- Front cover of a rack unit's operator panel; cooling air, up to 5 l/s, enters through it.
- Datum: x = 0 in the middle, y = 0 at the unit's underside, z = 0 at the steel front wall, z towards the operator.
- Wall: 1 mm thick, screw holes at x ±89.3, y 15.3 and 72.7.
- Panel board: x ±60, y 16 to 80, front face at z 18, screw holes at x ±55, y 22 and 75.
- Display: front at z 23.9, visible area 62 x 34 centred at (0, 49).
- Keys, 7 mm: x 41 and 52.5, y 51.5 and 63. Power button, 12 mm: (-46, 58). Their flanges need a wall with its inner face at z 26; their tops are at z 29.2.
- Light guides, 2.56 mm: x ±9.8 and ±29.4, y 72.
- Neighbouring covers begin at x ±103.5. Height available: 88.
- Moulds open along z only.
- 3,000 a year.

Everything here faces the operator, so one open box moulded along z can hold it all. PC-ABS V0 suits a visible cover on mains equipment. The walls are 2 mm, which puts the front at z 28 and leaves the keys 1.2 mm proud.

Four long bosses reach z = 0 while the rim stops at 0.3, so the bosses seat on the wall and the rim cannot rock. Four short ones end at z 18 and set the board's distance from the keys. All are cored to 2.4 mm for 2.9 mm screws, which also avoids thick lumps.

The window has a 45 degree bevel outside and a rim behind that ends 0.1 mm before the display. The board blocks the middle, so the air holes lie at both sides: 72 of 4.8 mm give 1,300 mm², and 5 l/s passes at 3.8 m/s. The sides have 1 degree of draft and start at x ±102.5, which leaves a 1 mm seam.

The part in FreeCAD (millimetres):

```python
"""Centre bezel."""

import FreeCAD as App
import Part
from FreeCAD import Vector
from math import radians, tan

HEIGHT = 87.6
BEZEL_DEPTH, BEZEL_BACK, WALL, SPLIT_X, SPLIT_Z, SEAM = 28, 0.3, 2, 103, 44, 1
CORNER_R, ROOT_R = WALL / 2, WALL / 4  # inside corners of mouldings: between walls, at the roots of ribs
HOLE_D = 4.8
HOLE_PITCH = 8.2
CENTRE_HOLES_X = 68.8
WINDOW, WINDOW_Z = (62, 34), 49
KEYS, KEY_D, POWER, POWER_D = [(x, z) for x in (41, 52.5) for z in (51.5, 63)], 7, (-46, 58), 12
LAMPS, LAMP_D = [(19.6 * (i - 1.5), 72) for i in range(4)], 2.5
PANEL_FACE = 18
PANEL_SCREWS = [(x, z) for x in (-55, 55) for z in (22, 75)]
BOSS_D, PILOT = 5.6, 2.4  # for 2.9 thread-forming screws
CENTRE_BOSSES = [(s * (CENTRE_HOLES_X + 2.5 * HOLE_PITCH), SPLIT_Z + k * HOLE_PITCH) for s in (-1, 1) for k in (-3.5, 3.5)]


def cones(d1, d2, places, zs):
    """Round bosses or cored holes, d1 across at zs[0] and d2 at zs[1]."""
    return [Part.makeCone(d1 / 2, d2 / 2, zs[1] - zs[0], Vector(x, y, zs[0])) for x, y in places]


def hole_field(first, columns, rows):
    return [(first + (HOLE_PITCH if first > 0 else -HOLE_PITCH) * i, SPLIT_Z + HOLE_PITCH * k) for i in range(columns) for k in rows]


def drafted(width, height, depth, taper, centre):
    """A rectangle centred on centre, raised by depth (lowered if negative) and narrowing on the way."""
    x, y = width / 2, height / 2
    inset = abs(depth) * tan(radians(taper))
    wedge = Part.makeWedge(-x, 0, -y, inset - y, inset - x, x, abs(depth), y, y - inset, x - inset)
    return wedge.rotated(Vector(0, 0, 0), Vector(1, 0, 0), 90 if depth > 0 else -90).translated(centre)


def block(inset, lower_r, upper_r):
    """A drafted block with a rounded lower and upper front edge."""
    body = drafted(
        2 * SPLIT_X - SEAM - 2 * inset,
        HEIGHT - 0.5 - 2 * inset,
        BEZEL_DEPTH - inset - BEZEL_BACK,
        1,
        Vector(0, (0.5 + HEIGHT) / 2, BEZEL_BACK),
    )
    for pick, radius in ((min, lower_r), (max, upper_r)):
        front = [e for e in body.Edges if abs(e.CenterOfMass.z - (BEZEL_DEPTH - inset)) < 1e-4]
        body = body.makeFillet(radius, [pick(front, key=lambda e: e.CenterOfMass.y)])
    return body


def screw_bosses(body, places, end):
    face = BEZEL_DEPTH - WALL
    slope = 2 * tan(radians(0.55))
    top = min(face + 0.5, end + 25)
    body = body.fuse(cones(BOSS_D, BOSS_D + (face - end) * slope, places, (end, face)))
    return body.cut(cones(PILOT, PILOT - (top - end) * slope, places, (end, top)))


face, (w, h) = BEZEL_DEPTH - WALL, WINDOW

# An open box; inside, all its corners are rounded
cavity = block(WALL, 0.6 * WALL, 5 - WALL)
sides = [pick(cavity.Faces, key=lambda f: f.CenterOfMass.x) for pick in (min, max)]
cavity = cavity.makeFillet(CORNER_R, [e for f in sides for e in f.Edges if e.CenterOfMass.z > BEZEL_BACK + 0.01])
bezel = block(0, 3, 5).cut(cavity)

# Window, with a rim behind it and a bevel in front
rim = drafted(w + 3.2, h + 3.2, -2, 1, Vector(0, WINDOW_Z, face))
bezel = bezel.fuse(rim)
roots = []
for edge in bezel.Edges:
    c = edge.CenterOfMass
    if abs(c.x) < w and abs(c.y - WINDOW_Z) < h / 2 + 2 and abs(c.z - face) < 0.01:
        roots.append(edge)
bezel = bezel.makeFillet(ROOT_R, roots)
bezel = bezel.cut(Part.makeBox(w, h, 2, Vector(-w / 2, WINDOW_Z - h / 2, face - 2)))
bezel = bezel.cut(drafted(w + 2 * WALL, h + 2 * WALL, -WALL, 45, Vector(0, WINDOW_Z, BEZEL_DEPTH)))

# Round holes through the front
for d, places in (
    (HOLE_D, [p for s in (-1, 1) for p in hole_field(s * CENTRE_HOLES_X, 4, range(-4, 5))]),
    (KEY_D + 0.4, KEYS),
    (POWER_D + 0.4, [POWER]),
    (LAMP_D, LAMPS),
):
    bezel = bezel.cut([Part.makeCylinder(d / 2, WALL, Vector(x, y, face)) for x, y in places])

bezel = screw_bosses(bezel, CENTRE_BOSSES, 0)
bezel = screw_bosses(bezel, PANEL_SCREWS, PANEL_FACE)

result = bezel
Part.show(result)
```
